- Stores energy on the 390 to 400 V bus of a power supply, so that a mains gap of 10 ms does not reach the output.
- During the gap 800 W is drawn; the bus may fall from 390 to 310 V.
- Datum: the top of the circuit board. Free space above it is 27.4 high, 58 long and 31 wide.
- Two board holes, 1.3 across, 10 apart, near one end of that space.
- It is soldered by wave, and can be bedded in silicone.
- The air around it reaches 50 °C.
- 500,000 a year.

800 W for 10 ms is 8 J. A 390 uF electrolytic that is 20% low, 312 uF, falls from 390 to 317 V, above the 310 allowed. The next smaller value, 330 uF, would fall to 302 V at the same tolerance. A 450 V rating leaves 50 V over the bus.

It is a bought can, 25 across and 50 long. It cannot stand under a 27.4 mm ceiling, so it lies on its side and leaves 2.4 mm above. The 1 mm leads come out of one end at mid-height and turn straight down into the board, 2.5 mm beyond the can. With them it takes 53 of the 58 mm. Silicone beds the can on the board, so its weight doesn't hang on two leads.

CAD program (FreeCAD, mm):

```python
"""Bulk capacitor."""

import FreeCAD as App
import Part
from FreeCAD import Vector

LEAD_L = 3
BULK_LEADS = [(5, 27.5, 1), (-5, 27.5, 1)]


# half of the can, rounded at its outer end, then mirrored about y = 0
half = Part.makeCylinder(12.5, 25, Vector(0, 0, 12.5), Vector(0, 1, 0))
rim = [e for e in half.Edges if e.BoundBox.YMin > 24]
half = half.makeFillet(1, rim)
can = half.fuse(half.mirror(Vector(0, 0, 0), Vector(0, 1, 0)))

result = can
for x, y, d in BULK_LEADS:
    tab = Part.makeBox(1.5, 3.5, 1.5, Vector(x - 0.75, y - 1 - 1.75, 12.5 - 0.75))
    lead = Part.makeCylinder(d / 2, LEAD_L + 12.5, Vector(x, y, -LEAD_L))
    result = result.fuse(tab).fuse(lead)

Part.show(result)
```
